- Bridges the two side rails of a wheeled frame and carries a mast, from which a child's exoskeleton hangs forward.
- Datum: the rails' top faces, midway between them.
- Feet stand on the rails 330 mm to either side, each on a flat 39.5 mm wide.
- A deck plate, 216 mm wide, rests on the crown, its underside 233 mm up. It is welded on.
- Load: about 2 kN downward through the deck on the more loaded of two such bridges. The rails stand on castors and give no sideways support.
- Used indoors.
- Yearly need: 300.

Since the rails can roll apart, I treat this as a beam on two supports rather than a stiff portal. The deck passes 1 kN down at each edge, 108 mm from the middle, so the bending moment is 1,000 × (330 − 108) = 222 N m.

A round tube of 31.75 × 2 mm has a section modulus of 1,309 mm³, which gives 170 MPa. S355 leaves a factor of two; S235 would leave only 1.4. The tube also fits the 39.5 mm flats with room for a weld all round.

One length bent twice needs no joints at the corners. The 80 mm bend radius is two and a half diameters, which a mandrel bender makes without wrinkles, and it leaves 500 mm of straight crown for the deck. The centre line rises 217 mm, so the top of the tube meets the deck at 233.

The part in FreeCAD (millimetres):

```python
"""Arch."""

import math

import FreeCAD as App
import Part
from FreeCAD import Vector

RAIL_X = 330
ARCH_D = 31.75
ARCH_WALL = 2
ARCH_BEND = 80
ARCH_RISE = 217
ARCH_PATH = [
    Vector(-RAIL_X, 0, 0),
    Vector(-RAIL_X, 0, ARCH_RISE),
    Vector(RAIL_X, 0, ARCH_RISE),
    Vector(RAIL_X, 0, 0),
]


def bent_tube(corners, d, wall, radius):
    """A tube that is bent at each corner."""
    edges = []
    start = corners[0]
    for before, corner, after in zip(corners, corners[1:], corners[2:]):
        back = (before - corner).normalize()
        ahead = (after - corner).normalize()
        half = back.getAngle(ahead) / 2
        setback = radius / math.tan(half)
        bend_start = corner + back * setback
        bend_end = corner + ahead * setback
        bend_mid = corner + (back + ahead).normalize() * (radius / math.sin(half) - radius)
        edges.append(Part.LineSegment(start, bend_start).toShape())
        edges.append(Part.Arc(bend_start, bend_mid, bend_end).toShape())
        start = bend_end
    edges.append(Part.LineSegment(start, corners[-1]).toShape())
    path = Part.Wire(edges)

    direction = corners[1] - corners[0]
    outer = Part.Wire(Part.Circle(corners[0], direction, d / 2).toShape())
    inner = Part.Wire(Part.Circle(corners[0], direction, d / 2 - wall).toShape())
    return path.makePipeShell([outer], True, False).cut(path.makePipeShell([inner], True, False))


arch = bent_tube(ARCH_PATH, ARCH_D, ARCH_WALL, ARCH_BEND)

result = arch
Part.show(result)
```
